A gas hose ends at a camping burner in a fitting that also holds the jet. The user takes it out now and then to clean the jet.

- Screws into a brass pipe: M10 × 1 internal thread, 8 mm deep, with a flat end face 12 mm across.
- The jet has an M5 male thread 4 mm long, and its base must sit 6.5 mm inside that end face, on the same axis.
- Hose: 4 mm bore, 6.5 mm outside, rubber in steel braid. Its other end is crimped to the gas valve. With the canister off, the valve unhooks from the tripod's leg and turns with the hose and the fitting, so that the hose isn't twisted.
- A steel ferrule, 8 mm outside with a 0.4 mm wall and 16 mm long, is crimped over the hose. Its first 2 mm is pressed in by 0.4 mm a side and must grip the fitting itself.
- The stove's floor passes 7 mm above the axis and ends 0.5 mm beyond the pipe's end face.
- Gas at up to 3.5 bar, about 0.05 g/s.
- Undone with an ordinary spanner; 3,000 a year.

A 12 mm hexagon covers the pipe's end face, and its corners reach 6.9 mm from the axis, within the 7 mm to the floor. Bar of that size gives the spanner flats without milling, and the rest is turned, in brass C360.

On one side is the M10 × 1 spigot, 6.5 mm long, with a 1.5 mm relief so that the hexagon seats flat. The M5 thread for the jet is cut in its end, 5.5 mm deep for a 4 mm thread.

On the other side the hose goes over three barbs, 4.8 mm across on a 4 mm root, which stretch its 4 mm bore. Before them is a collar 2 mm long, 6.4 mm across at the hexagon. That is the ferrule's inside once pressed in, so on a plain collar the two would only touch, and the ferrule would grip the hose but could slide off the fitting. The collar therefore ends, next to the hose, in a lip 7 mm across, which still passes the ferrule's 7.2 mm bore. Of the ferrule's 2 mm, the first 1.4 mm is pressed to full depth and the next 0.5 mm slopes out again; the lip rises under that slope. To slide off, the ferrule's end would have to stretch from 6.4 to 7 mm.

A 2 mm bore runs through. It leaves 1 mm of wall under the barbs and is over forty times the area of a 0.3 mm jet.

The model, in CadQuery:

```python
"""Jet holder. The hose's end at the stove; it unscrews with the jet for cleaning."""

from math import cos, radians
import cadquery as cq

HOLDER_AF, HOLDER_HEX, HOLDER_THREAD, HOLDER_PITCH, HOLDER_SPIGOT = 12, 4, 10, 1, 6.5
JET_D = 5
JET_TAP = 5.5
JET_DRILL = 8
HOSE_BORE = 4
BARB_D = 4.8
BARB_L = 14
BARBS = 3
FERRULE_D = 8
FERRULE_WALL = 0.4
FERRULE_SEAT = 2
CRIMP_DEEP = 0.4
CRIMP_W = 1.4  # pressed to full depth; the ferrule slopes out again over the next 0.5 mm
LIP_D, LIP_W = 7, 0.2  # holds the ferrule on the collar, and passes its 7.2 mm bore
FERRULE_L = FERRULE_SEAT + BARB_L
TAIL_BORE = 2


def turned(profile):
    """A solid about z from corners (radius, z)."""
    return cq.Workplane("XZ").polyline(profile).close().revolve(360, (0, 0, 0), (0, 1, 0))


def drilled(d, depth):
    """A blind hole with the drill's point, down from z = 0."""
    return turned([(0, 0), (d / 2, 0), (d / 2, -depth), (0, -depth - 0.3 * d)])


def hexagon(af, height):
    return cq.Workplane("XY").polygon(6, af / cos(radians(30))).extrude(height)


def male_end(d, pitch, z, length, relief):
    """Corners of a threaded spigot that rises from a shoulder at z: relief, thread and chamfer."""
    root, r = d / 2 - 0.7 * pitch, d / 2
    return [(root, z), (root, z + relief), (r, z + relief), (r, z + length - 0.7 * pitch), (root, z + length)]


RELIEF = 1.5


def barbs(z):
    """Corners of a tail for 4 mm hose that rises from a shoulder at z; the ferrule is crimped behind its collar's lip too."""
    collar, root, crest = FERRULE_D / 2 - FERRULE_WALL - CRIMP_DEEP, HOSE_BORE / 2, BARB_D / 2
    start, step = z + FERRULE_SEAT, BARB_L / (BARBS + 1)
    teeth = [c for k in range(1, BARBS + 1) for c in ((root, start + k * step), (crest, start + k * step + crest - root))]
    lip = [(LIP_D / 2, start - LIP_W), (LIP_D / 2, start)]
    return [(collar, z), (collar, z + CRIMP_W), *lip, (root, start), *teeth, (root, z + FERRULE_L)]


def hose_end(af, height, screw):
    """A hexagon with a threaded spigot below it and barbs above."""
    return (
        hexagon(af, height)
        .union(turned([(0, screw[-1][1]), *screw[::-1], *barbs(height), (0, height + FERRULE_L)]))
        .faces(">Z")
        .workplane(origin=(0, 0, 0))
        .hole(TAIL_BORE)
    )


HOLDER_SCREW = [(r, -z) for r, z in male_end(HOLDER_THREAD, HOLDER_PITCH, 0, HOLDER_SPIGOT, RELIEF)]

holder = (
    hose_end(HOLDER_AF, HOLDER_HEX, HOLDER_SCREW)
    .cut(cq.Workplane("XY", origin=(0, 0, -HOLDER_SPIGOT)).circle(JET_D / 2).extrude(JET_TAP))
    .cut(drilled(JET_D - 0.8, JET_DRILL).rotate((0, 0, 0), (1, 0, 0), 180).translate((0, 0, -HOLDER_SPIGOT)))
)

result = holder
```
